- Two bellows cover a machine's horizontal beam, one each side of a moving head. Their top folds must not sag onto the beam; this part carries them.
- Datum: the top of a sheet flange on the beam, and the beam's middle; y runs backwards from the flange's front edge.
- Flange: 36 deep, with M6 screws at y 15, at 200, 600 and 1,000 each side of the middle. A wall rises at y 36.
- Bellows: the steel end frames slide past 56 above the flange, and the fabric's lowest folds are 57.5 above it. They cover the beam from the front to y 32.
- Length to cover: 1,092 each side of the middle.
- Load: one 2.6 kg bellows each side, moving at 0.8 m/s.
- Coolant mist. 300 a year, two per machine.

The load is small, so height and length settle the shape. A Z section in 2 mm sheet gives a foot for the screws, an upright web and a shelf on top. The shelf is 55.5 mm above the flange: 0.5 mm under the steel frames and 2 mm under the fabric, so the folds rest on it only when they sag. It is 22 mm deep and points forwards, under the span of the folds.

One length for the whole beam would be nearly 2.2 m. Two halves of 1,091.75 mm are easier to bend and fit, and meet with a 0.5 mm gap. Each half needs three holes, but I cut six, mirrored about its middle. The same piece then fits left or right.

The foot ends 6 mm before the wall behind. 304 stainless needs no paint, which the sliding frames could rub off.

The model, in CadQuery:

```python
"""Bellows track. Carries the tops of the X bellows along the beam.

y and z are the machine's: the flange's front edge lies at y 1190 and its top at z 1650. x starts from the piece's own middle,
which is fitted 546.125 to either side of the beam's middle.
"""

import cadquery as cq

SHEET = 2
SEAM = 0.5
CLEAR = {3: 3.4, 4: 4.5, 5: 5.5, 6: 6.6, 8: 9, 10: 11, 12: 13.5, 16: 17.5}
BEAM_Z = (1160, 1648)
PLEAT_X = 36
BOX_X = 1095
BELLOWS_Z = (1122, 1745)
TRACK_Y, TRACK_TOP = (1168, 1190, 1220), BELLOWS_Z[1] - PLEAT_X - 3.5


def row(count, pitch, middle=0):
    return [middle + (k - (count - 1) / 2) * pitch for k in range(count)]


def both_sides(half):
    """A symmetric outline from its right half."""
    return [*half, *[(-u, v) for u, v in half[::-1]]]


TROUGH_HOLES = [(x, 1205) for x in row(6, 400)]
INSIDE_BOXES = row(2, 2 * (BOX_X - SHEET - 1))
TRACK_L = INSIDE_BOXES[1] - SEAM / 2

(front, web, back), foot = TRACK_Y, BEAM_Z[1] + 2 * SHEET

# The bent section, with an inside radius of one thickness
part = (
    cq.Workplane("YZ")
    .moveTo(back, foot)
    .lineTo(web + SHEET, foot)
    .tangentArcPoint((-SHEET, SHEET))
    .lineTo(web, TRACK_TOP - 2 * SHEET)
    .tangentArcPoint((-2 * SHEET, 2 * SHEET))
    .lineTo(front, TRACK_TOP)
    .lineTo(front, TRACK_TOP - SHEET)
    .lineTo(web - 2 * SHEET, TRACK_TOP - SHEET)
    .tangentArcPoint((SHEET, -SHEET))
    .lineTo(web - SHEET, foot + SHEET)
    .tangentArcPoint((2 * SHEET, -2 * SHEET))
    .lineTo(back, foot - SHEET)
    .close()
    .extrude(TRACK_L / 2, both=True)
)

# Screw holes in the foot
hole_points = both_sides([(x - (TRACK_L + SEAM) / 2, y) for x, y in TROUGH_HOLES if x > 0])
part = part.cut(
    cq.Workplane("XY", origin=(0, 0, foot))
    .pushPoints(hole_points)
    .circle(CLEAR[6] / 2)
    .extrude(-SHEET)
)

result = part
```
